The lid of a benchtop unit swings on one rear pin. This part joins the hinge to the body and stops the lid at 105 degrees. Sizes are from the pin's axis, in mm.

- Body: a flat lug 18 below, 74 wide, ending 18 behind. It has two 5.5 holes directly below the pin, 8 to each side of the middle, for M5 screws from below.
- Lid leg: 12 thick, centred on the pin, rounded to 6 radius around it, and 51 wide plus a 1 mm bush flange at each end. It points straight up with the lid shut.
- Two side plates carry the pin. Each has 4.5 holes 13.5 below it, at 0 and 12 behind.
- The shut lid's edge is 7.5 ahead.
- Load, lid open: its weight of 16.5 N acts 70 behind the pin, with a 20 N backward push 461 above it.
- 60 a year, for indoor use.

Stopping the lid here needs no further part. The back of the block slopes down by 15 degrees, so at 105 degrees the leg's flat side lies on it over 11.7 mm instead of striking an edge.

The moment is 20 x 461 + 16.5 x 70 = 10,400 N mm. Taken at the middle of the slope, 14.4 mm from the pin, that is about 720 N. Over 11.7 x 51 mm it presses with only 1.2 MPa, which 6061 bears easily.

The block is 53.4 mm wide: the leg, its two flanges and 0.4 mm of play. Its width therefore spaces the side plates. At 10 mm high it passes 2 mm under the leg's round end, and its front stays 1.5 mm behind the lid's edge.

Two M5 threads run through it from below. Each side has two M4 threads, 10 mm deep, whose drillings end at least 4 mm short of the M5 holes. It is milled from plate, tumbled and anodised.

The part in build123d (millimetres):

```python
"""Hinge base. The open lid's leg lies on the slope at its back.

It is built round the pin's axis: x to the rear, y up, z along the pin.
RIM_Z, LUG_Y, PIN_Y and PIN_Z are places in the whole unit: Y to the rear from its middle, Z up from the bench.
"""

from build123d import *

RIM_Z = 200
LUG_Y = 254
PIN_Y, PIN_Z, OPEN = 236, 218, 105
ARM_W = 51
LEG_T = 12
BUSH_FLANGE_T = 1
BASE_W, BASE_H, BASE_FRONT = ARM_W + 2 * BUSH_FLANGE_T + 0.4, 10, PIN_Y - LEG_T / 2
BASE_SCREWS = [(x, PIN_Y) for x in (-8, 8)]
CHEEK_SCREWS = [(0, -13.5), (12, -13.5)]
M4_TAP = (10, 12)  # depths of thread and drill in blind holes
FLIP = Rot(0, 180, 0)


def turned(*profile):
    """A solid of revolution about Z from (radius, z) corners."""
    with BuildPart() as p:
        with BuildSketch(Plane.XZ):
            Polygon(*profile, align=None)
        revolve()
    return p.part


def tapped(d, core, depths):
    """The room of a blind tapped hole, from z = 0 down."""
    thread, drill = depths
    return turned((0, 0), (0, -drill), (core / 2, -drill), (core / 2, -thread), (d / 2, -thread), (d / 2, 0))


with BuildPart() as p:
    with Locations((BASE_FRONT - PIN_Y, RIM_Z - PIN_Z)):
        Box(LUG_Y - BASE_FRONT, BASE_H, BASE_W, align=(Align.MIN, Align.MIN, Align.CENTER))
    split(bisect_by=Plane.YZ.rotated((0, 0, -OPEN)).offset(LEG_T / 2))
    with Locations(*[Pos(*at) * side * Pos(0, 0, BASE_W / 2) for at in CHEEK_SCREWS for side in (Pos(), FLIP)]):
        add(tapped(4, 3.3, M4_TAP), mode=Mode.SUBTRACT)
    with Locations(*[Pos(y - PIN_Y, 0, x) * Rot(90, 0, 0) for x, y in BASE_SCREWS]):
        Hole(5 / 2)

result = p.part
```
